A 0.16 kg laser scanner has to look out over a camera whose top is 260 mm above a robot's control panel, and this mast holds it up there, outdoors and on a moving vehicle. The scanner stands on an 8 mm plate and its beam starts 24 mm above its own foot; the plate is held by M5 screws at ±42 mm, 12 mm forward of the mast's centreline, and the 4 mm panel by M6 screws from below at ±22 mm on that centreline. The whole scanner, 62 mm high, must stay within 405 mm of the panel, and 12 masts a year are needed.

The height follows from the line of sight. The beam must pass 260 mm, and the plate and scanner give 32, so the mast needs more than 228. I make it 232 mm, which clears the camera by 4 mm and puts the scanner's top at 302 mm, well inside the limit.

- **Form:** it widens from 72 mm at the foot to 104 mm at the head, to suit the two screw spacings.
- **Lattice:** two bays of triangular windows leave 6 mm outer members and diagonals between them, so the mast stays light and still resists swaying sideways.
- **Depth:** 40 mm steadies it fore and aft and leaves metal round the M5 threads, which sit 12 mm off centre.
- **Ends:** a solid foot of 22 mm and a head of 18 mm hold the blind threads.

It is milled from a 6061 block in three set-ups, with no joints to work loose.

The model, in CadQuery:

```python
"""Mast. A lattice of two bays that widens to its head."""

import math
import cadquery as cq

PITCH = {3: 0.5, 4: 0.7, 5: 0.8, 6: 1.0, 8: 1.25}  # ISO 261 coarse
TAP_DRILL = {3: 2.5, 4: 3.3, 5: 4.2, 6: 5.0, 8: 6.8}
CORNER_R = 6.5
MAST_Y, MAST_T, MAST_H, MAST_FOOT, MAST_HEAD = -194, 40, 232, 72, 104  # the scanner's beam looks over the camera; the front is -y
MAST_CAP_Y = MAST_Y - 12
MAST_SCREW_X = (22, 42)
BOTH = (-1, 1)


def mirrored(*corners):
    """The corners of one half of an outline, and those of the other half after them."""
    return [*corners, *[(-u, v) for u, v in reversed(corners) if u]]


def plate(*corners):
    """The outline through corners (x, z), as thick as the mast."""
    return cq.Workplane("XZ").polyline(corners).close().extrude(MAST_T / 2, both=True)


def window(*corners):
    """The tool for an opening with round corners."""
    return plate(*corners).edges("|Y").fillet(CORNER_R)


def tap_hole(size, depth):
    """Blind thread down from the origin, drilled three pitches deeper."""
    core, bottom = TAP_DRILL[size] / 2, depth + 3 * PITCH[size]
    return (
        cq.Workplane("XZ")
        .polyline([(0, 0), (size / 2, 0), (size / 2, -depth), (core, -depth), (core, -bottom), (0, -bottom - core / math.tan(math.radians(59)))])
        .close()
        .revolve(360, (0, 0, 0), (0, 1, 0))
    )


def edge(z):
    return (MAST_FOOT + (MAST_HEAD - MAST_FOOT) * z / MAST_H) / 2 - 6


low, mid, top = 22, MAST_H / 2 + 5, MAST_H - 18
mast = (
    plate(*mirrored((MAST_FOOT / 2, 0), (MAST_HEAD / 2, MAST_H)))
    .cut(window(*mirrored((edge(low), low), (0, mid - 6))))
    .cut(window(*mirrored((edge(mid) - 4, mid + 2), (0, top - 4))))
)
for side in BOTH:
    mast = (
        mast
        .cut(window((side * edge(low + 14), low + 14), (side * edge(mid - 4), mid - 4), (side * 6, mid - 4)))
        .cut(window((side * edge(mid + 6), mid + 6), (side * edge(top), top), (side * 5, top)))
    )

foot_hole = tap_hole(6, 14).rotate((0, 0, 0), (1, 0, 0), 180)
head_hole = tap_hole(5, 10)
for side in BOTH:
    mast = (
        mast
        .cut(foot_hole.translate((side * MAST_SCREW_X[0], 0, 0)))
        .cut(head_hole.translate((side * MAST_SCREW_X[1], MAST_CAP_Y - MAST_Y, MAST_H)))
    )

result = mast
```
